- Collects a robot vacuum's dust, at least 0.15 litres; lifted out by hand.
- Datum: robot's centre; x forward, y left, z from the floor.
- Well: x −55.5 to 25.5, y ±64.5, R10.5, tapering half a degree. Bin from z 25, lid at z 69.
- Finger rooms down to z 60: ahead to x 37 (y ±13), behind to x −67 (y ±18.5).
- Air enters below at x 13.5 to 22.4, y ±31, and leaves below at x −52 to −44, y ±28.
- Filter from above: 62.5 wide, 40 high, 13 thick, clean face at x −42, 1.85 of foam each side. Keys 1.4 wide on its clean edges must prevent reversal.
- Magnets 6 x 3 at (−15, ±50) hold it down.
- Lid: 14 mm knuckle, 2 mm pin along x at y −67.5, z 69, centred on x −15; opposite, a barb 10 wide hooks under z 59, reaching in to y 64.7. Room for both beside the well.
- 50,000 yearly.

Dust must not fall back out when the fan stops. The inlet therefore rises as a chimney to z 56, 29 mm above the floor. Round it and beside the filter there are about 6,900 mm², so 0.2 litres fit below its top.

I mould the bin in ABS, in a smoked translucent grade that shows how full it is. It is a tub with 2 mm walls and half a degree of draft, 0.5 mm clear of the well.

Two walls form the clean room behind the filter. Their slots take the filter from above, and ribs 1.4 mm deep on the dust side block its keys if it is turned round.

Ledges at front and rear, 4 and 5 mm deep, give the fingers a hold. On the right, two hinge eyes straddle the lid's knuckle with 0.3 mm each side. On the left, a block stands 1.5 mm out from the wall, and its square lower edge holds the barb. The magnets sit in the floor under closed bosses, so no air leaks past them.

The part in build123d (millimetres):

```python
"""Dust bin."""

from math import radians, tan
from build123d import *

WALL = 2
THIN = 1.6
DRAFT = 1
DEEP_DRAFT = 0.5
COVE, SMALL_COVE = 0.8, 0.5  # radii of inside corners: between walls; at the roots of ribs and bosses, and where a mate lies close
FAR = 200
PIN_PASS = 2.25
THROAT = (13.5, 22.4, 31)
BIN_X = -15
BIN_L = 80
BIN_W = 128
BIN_R = 10
BIN_Z = 25
BIN_TOP_Z = 69
MAGNET, MAGNET_D, MAGNET_T, MAGNET_SUNK = (BIN_X, 50), 6, 3, 0.1  # two pairs draw the bin onto its gaskets
BIN_PIN_Y = -67.5
BIN_PIN_Z = 69
BIN_PIN_L = 24
CATCH_W = 12
CATCH_Z = 59
CATCH_Y = BIN_W / 2 + 1.6
CHIMNEY_Z, OUTLET = 56, (-52, -44, -28, 28)
FILTER_X = -42
FILTER_T = 13
FILTER_W = 62.5
TAPE_GAP = 1.85
FILTER_KEY = 1.4
THROAT_PLAN = (THROAT[0], THROAT[1], -THROAT[2], THROAT[2], 3)


def outline(points):
    """A polygon; a third number rounds that corner."""
    with BuildSketch() as sketch:
        Polygon(*[p[:2] for p in points], align=None)
        for x, y, *r in points:
            if r and r[0]:
                fillet(sketch.vertices().sort_by_distance((x, y, 0))[0], r[0])
    return sketch.face()


def corners(x0, x1, y0, y1, r=0, grow=0):
    x0, x1, y0, y1, r = x0 - grow, x1 + grow, y0 - grow, y1 + grow, r and r + grow
    return [(x0, y0, r), (x1, y0, r), (x1, y1, r), (x0, y1, r)]


def rect(x0, x1, y0, y1, r=0, grow=0):
    return outline(corners(x0, x1, y0, y1, r, grow))


def prism(face, z0, z1, draft=DRAFT):
    """The sketch at z0, extruded to z1 and narrowing by the draft (widening, if that is negative)."""
    way = 1 if z1 > z0 else -1
    solid = Solid.extrude(Pos(0, 0, z0) * face, (0, 0, z1 - z0))
    sides = [f for f in solid.faces() if abs(f.normal_at().Z) < 0.5]
    return solid.draft(sides, Plane((0, 0, z0), z_dir=(0, 0, way)), draft) if draft else solid


def post(x, y, d, z0, z1, draft=DRAFT):
    """A round boss or hole of diameter d at z0."""
    plane, h = Plane((x, y, z0), z_dir=(0, 0, z1 - z0)), abs(z1 - z0)
    return Solid.make_cone(d / 2, d / 2 - h * tan(radians(draft)), h, plane) if draft else Solid.make_cylinder(d / 2, h, plane)


def hole(x, y, d, z0, z1):
    return post(x, y, d, z0, z1, 0)


def rod(start, way, d, length):
    return Solid.make_cylinder(d / 2, length, Plane(start, z_dir=way))


def eased(solid, z, r=COVE):
    """With its edges at the level z rounded."""
    return solid.fillet(r, solid.edges().filter_by_position(Axis.Z, z - 0.01, z + 0.01))


def both(*solids):
    """Each feature on the left and on the right."""
    return [s for solid in solids for s in (solid, solid.mirror(Plane.XZ))]


def bin_plan(grow=0):
    return rect(BIN_X - BIN_L / 2, BIN_X + BIN_L / 2, -BIN_W / 2, BIN_W / 2, BIN_R, grow)


def throat_plan(grow=0):
    return rect(*THROAT_PLAN, grow)


def bin_knuckle(x0, x1, z_root):
    """A hinge eye on the bin's right side, tied to the wall."""
    eye = rod((x0, BIN_PIN_Y, BIN_PIN_Z), (1, 0, 0), 4.6, x1 - x0)
    return eye.fuse(prism(rect(x0, x1, BIN_PIN_Y, -BIN_W / 2 + 1), *z_root, 0))


floor, frame_x = BIN_Z + WALL, FILTER_X + FILTER_T
rear, side = BIN_X - BIN_L / 2, FILTER_W / 2 + TAPE_GAP
lip = FILTER_W / 2 - 2.6
with BuildPart() as tub:
    add(prism(bin_plan(), BIN_TOP_Z, BIN_Z, DEEP_DRAFT))
    # hinge eyes, grips at the front and rear, and the catch for the cover
    add([bin_knuckle(x, x + 4.7, (BIN_PIN_Z - 2.2, BIN_PIN_Z)) for x in (BIN_X - BIN_PIN_L / 2, BIN_X + BIN_PIN_L / 2 - 4.7)])
    add([prism(rect(rear - 5, rear + 1, -16, 16, 1), BIN_TOP_Z - WALL, BIN_TOP_Z, 0), prism(rect(rear + BIN_L - 1, rear + BIN_L + 4, -11, 11, 1), BIN_TOP_Z - WALL, BIN_TOP_Z, 0)])
    fillet(tub.edges(Select.NEW).filter_by_position(Axis.Z, BIN_Z, BIN_TOP_Z - 0.5), SMALL_COVE)
    add(prism(rect(BIN_X - CATCH_W / 2, BIN_X + CATCH_W / 2, BIN_W / 2 - 1, CATCH_Y - 0.1), BIN_TOP_Z, CATCH_Z, DEEP_DRAFT))
    add(eased(prism(bin_plan(-WALL), BIN_TOP_Z, floor, DEEP_DRAFT), floor), mode=Mode.SUBTRACT)
    # the chimney keeps the dust in; two walls with slots hold the filter ahead of the outlet; the magnets sit in the floor
    add([prism(rect(THROAT[0] - THIN, rear + BIN_L - 1, -THROAT[2] - THIN, THROAT[2] + THIN, 1), floor - 0.5, CHIMNEY_Z, DEEP_DRAFT),
         *both(prism(outline([(rear + 1, side), (FILTER_X - 2.1, side, COVE), (FILTER_X - 2.1, lip), (FILTER_X - 0.1, lip), (FILTER_X - 0.1, side, COVE),
                              (frame_x - 2, side, COVE), (frame_x - 2, side - FILTER_KEY), (frame_x + 0.1, side - FILTER_KEY, COVE), (frame_x + 0.1, lip), (frame_x + 2.1, lip), (frame_x + 2.1, side + WALL), (rear + 1, side + WALL)]), floor - 0.5, BIN_TOP_Z, DEEP_DRAFT),
               post(*MAGNET, MAGNET_D + 3, floor - 0.5, BIN_Z + MAGNET_SUNK + MAGNET_T + 1.4))])
    fillet(tub.edges(Select.NEW).filter_by_position(Axis.Z, BIN_Z, BIN_TOP_Z - 0.5), SMALL_COVE)
    add([prism(throat_plan(), BIN_Z - 1, CHIMNEY_Z + 1, -DEEP_DRAFT), prism(rect(*OUTLET, 2), BIN_Z - 1, floor + 1, 0), rod((-FAR / 2, BIN_PIN_Y, BIN_PIN_Z), (1, 0, 0), PIN_PASS, FAR),
         *both(hole(*MAGNET, MAGNET_D + 0.1, BIN_Z, BIN_Z + MAGNET_SUNK + MAGNET_T))], mode=Mode.SUBTRACT)

result = tub.part
```
